Behind the coils of a six-tooth stator, a board has to join twelve wire ends and three phase pins. It carries 1.6 A, with 4 A peaks.

Datum: motor axis, and the board's front face. Seen from behind, x runs to the right and y up.
- Wire ends, 0.305 thick: for each tooth, at steps of 60° from the horizontal, at (4.26, -0.86) and (4.87, 2.16) along and across the tooth.
- Phase pins, 0.4 thick: (1.5, 5.8), (0, 6.05), (-1.5, 5.8).
- Two 2 mm stands with 1 mm pegs carry it, at (5.515, 5.515) and opposite.
- M1.6 screws pass at the other two corners, at (-5.515, 5.515) and opposite.
- A 4.06 shaft turns through the middle.
- Around it is a 14.0 square bore; a metal bracket begins 1.35 behind the front face, and 0.4 of resin must cover the joints.

Copper nearby may reach 130 °C. 4,000 a year.

Thickness comes first: of the 1.35 to the bracket, resin takes 0.4, so a 0.8 board leaves 0.15 free. FR4 can carry the links on several layers. It must be a high-Tg grade, of 150 °C or more, to stand the temperature: the ordinary grade softens from about 130 °C.

The outline follows the corners. The passing screws reach in to 7.0 from the axis, so the board is a 13.6 circle there and clears them by 0.2. The stands lie 7.8 out, beyond that circle. At those two corners the outline therefore runs out square, to 6.8 each way with R0.6, and leaves 0.7 of board outside each peg hole. It also stays 0.2 off the housing's walls.

The shaft gets a 5 mm hole, 0.47 clear all round. Wires and pins share one hole size, 0.55: the wires are easy to thread, and the 0.4 pins still solder well. The peg holes are 1.1.

The model, in FreeCAD:

```python
"""Connection board."""

import math
import FreeCAD as App
import Part
from FreeCAD import Vector

SPIGOT_R = 0.6
TIE_PCD = 15.6
TEETH = 6
BORE_D = 8.3
TOOTH_W = 1.3
BOND = 0.02
TAPE_T = 0.06
WIRE_PITCH = 0.305  # over the enamel and its bonding coat, at their thickest
LAYER_PITCH = 0.26
LAYER_ENDS = (0, 12, 1, 11, 1, 10, 4)  # where the wire starts, turns back and ends, in half pitches
FIRST_LEG = 0.09  # the first wire's place, outward from COIL_FROM
COIL_FROM = BORE_D / 2 + BOND
COIL_INNER_R = TOOTH_W / 2 + TAPE_T
BOARD_T = 0.8
STAR_BOARD_D = 13.6
STAR_BOARD_BORE = 5
STAND_HOLE_D = 1.1
PAD_PITCH = 1.5
PAD_Y, MIDDLE_PAD_Y = 5.8, 6.05  # the middle pin stands clear of a coil's tail
PAD_HOLE_D = 0.55


def diagonal(offset, way):
    """Two opposite corners: way 1 is the diagonal of the stands, -1 that of the passing screws."""
    return [(way * offset, offset), (-way * offset, -offset)]


TIE_XY = TIE_PCD / 2 / math.sqrt(2)
STANDS = diagonal(TIE_XY, 1)
PHASE_PADS = [(PAD_PITCH, PAD_Y), (0, MIDDLE_PAD_Y), (-PAD_PITCH, PAD_Y)]
LAYERS = [[FIRST_LEG + place * WIRE_PITCH / 2 for place in range(min(ends), max(ends) + 1)] for ends in zip(LAYER_ENDS, LAYER_ENDS[1:])]
LAYER_LEGS = [(COIL_INNER_R + WIRE_PITCH / 2 + layer * LAYER_PITCH, along) for layer, places in enumerate(LAYERS) for along in places[::(-1) ** layer]]
COIL_LEGS = [(across if k % 2 else -across, along) for k, (across, along) in enumerate(LAYER_LEGS)]
COIL_TAILS = [COIL_LEGS[0], COIL_LEGS[-1]]


def star_board_outline():
    """Round, with a square corner over each stand"""
    r = STAR_BOARD_D / 2
    flat = r - SPIGOT_R
    corner = flat + SPIGOT_R / math.sqrt(2)
    round_mid = r / math.sqrt(2)
    edges = []
    for s in (1, -1):
        edges += [
            Part.LineSegment(Vector(s * r, 0, 0), Vector(s * r, s * flat, 0)).toShape(),
            Part.Arc(Vector(s * r, s * flat, 0), Vector(s * corner, s * corner, 0), Vector(s * flat, s * r, 0)).toShape(),
            Part.LineSegment(Vector(s * flat, s * r, 0), Vector(0, s * r, 0)).toShape(),
            Part.Arc(Vector(0, s * r, 0), Vector(-s * round_mid, s * round_mid, 0), Vector(-s * r, 0, 0)).toShape(),
        ]
    return Part.Face(Part.Wire(edges))


def hole(diameter, x=0, y=0):
    return Part.makeCylinder(diameter / 2, BOARD_T + 2, Vector(x, y, -1))


board = star_board_outline().extrude(Vector(0, 0, BOARD_T))
holes = [hole(STAR_BOARD_BORE)]
for k in range(TEETH):
    turn = App.Rotation(Vector(0, 0, 1), k * 360 / TEETH)
    for across, along in COIL_TAILS:
        p = turn.multVec(Vector(COIL_FROM + along, across, 0))
        holes.append(hole(PAD_HOLE_D, p.x, p.y))
holes += [hole(PAD_HOLE_D, x, y) for x, y in PHASE_PADS]
holes += [hole(STAND_HOLE_D, x, y) for x, y in STANDS]

result = board.cut(holes)
Part.show(result)
```
